- The part closes the top of a four-post tower on a mobile robot and carries a 1.1 kg touch monitor and a mouse.
- Datum: its centre, x right, y forward.
- Posts: 20 x 20, ends tapped M5, at (±42.5, −170) and (±42.5, 85). They end under the part.
- Monitor bracket: M4 screws from below at x ±65, y −37 and 23. The monitor above is 290 mm wide and centred in x.
- The mouse needs a resting place 50 mm wide beside the monitor.
- Five monitor leads go down through a 30 mm grommet at (0, −110).
- People lean on it: 150 N downwards, 20 mm inside the rim. It should not feel springy.
- Stay inside a 440 mm circle.
- Quantity: 50 a year.

Leaning decides the thickness. The posts stand close together in x, so the side of the deck is a cantilever of 137.5 mm. At 150 N, 3 mm 5052 sees 20,600 / (380 x 1.5) = 36 MPa along the post line and sags at least 2 mm. It sags somewhat more in practice, as only four screws hold it. A 2 mm sheet would be strong enough but would sag more than 7 mm.

A 400 mm disc leaves 55 mm beside the monitor for the mouse. It is laser cut and stays flat, with no folded rim to catch sleeves. Four 5.5 mm holes take the screws into the post ends, and four of 4.5 mm the bracket's screws. The 30 mm hole is for the grommet. A 3 x 3 grid of 4.5 mm holes at 20 mm pitch in front takes added sensors; two more lie near the rear edge. Rim and open holes are chamfered 0.4 mm on both faces, then the deck is anodised black.

CAD program (build123d, mm):

```python
"""Top deck."""

import math
from build123d import *

CLEAR = {2: 2.4, 3: 3.4, 4: 4.5, 5: 5.5, 6: 6.6}
DECK_D = 400
DECK_T = 3
EDGE_BREAK = 0.4  # chamfer on both faces, round the rims and the openings that no screw or rubber covers
CABLE_HOLE = 30
UPPER_WAY = (0, -110)
UPPER_SPARES = [(x, y) for x in (-20, 0, 20) for y in (80, 100, 120)]
TOWER_X, TOWER_REAR, TOWER_FRONT = 42.5, -170, 85
TOWER_POSTS = [(s * TOWER_X, y) for y in (TOWER_REAR, TOWER_FRONT) for s in (-1, 1)]
REAR_POST, SIDE_POST = (68, -176), (154, 38)
FRONT_POST = (30, 182)
BASE_POSTS = [(s * x, y) for x, y in (REAR_POST, SIDE_POST, FRONT_POST) for s in (-1, 1)]
MONITOR_Y = -7
MONITOR_FEET = (130, 60)
UP = (Align.CENTER, Align.CENTER, Align.MIN)
SIDES = (-1, 1)


def corners(size, at=(0, 0)):
    return [(at[0] + i * size[0] / 2, at[1] + j * size[1] / 2) for j in SIDES for i in SIDES]


UPPER_EMPTY = UPPER_SPARES + BASE_POSTS[:2]


def bare_edges(plate, openings):
    """On both faces of a plate, the edges of its rim and of the openings at these places."""
    faces = plate.faces().filter_by(Plane.XY)
    inner = [w for f in faces for w in f.inner_wires() if any(math.dist(tuple(w.bounding_box().center())[:2], at) < 1 for at in openings)]
    return [e for w in [*(f.outer_wire() for f in faces), *inner] for e in w.edges()]


def upper_deck():
    """The disc with its cable hole and the spare holes."""
    with BuildPart() as deck:
        Cylinder(DECK_D / 2, DECK_T, align=UP)
        with Locations(UPPER_WAY):
            Hole(CABLE_HOLE / 2)
        with Locations(*UPPER_EMPTY):
            Hole(CLEAR[4] / 2)
    return deck.part


with BuildPart() as deck:
    add(upper_deck())
    with Locations(*TOWER_POSTS):
        Hole(CLEAR[5] / 2)
    with Locations(*corners(MONITOR_FEET, (0, MONITOR_Y))):
        Hole(CLEAR[4] / 2)
    chamfer(bare_edges(deck, UPPER_EMPTY), EDGE_BREAK)

result = deck.part
```
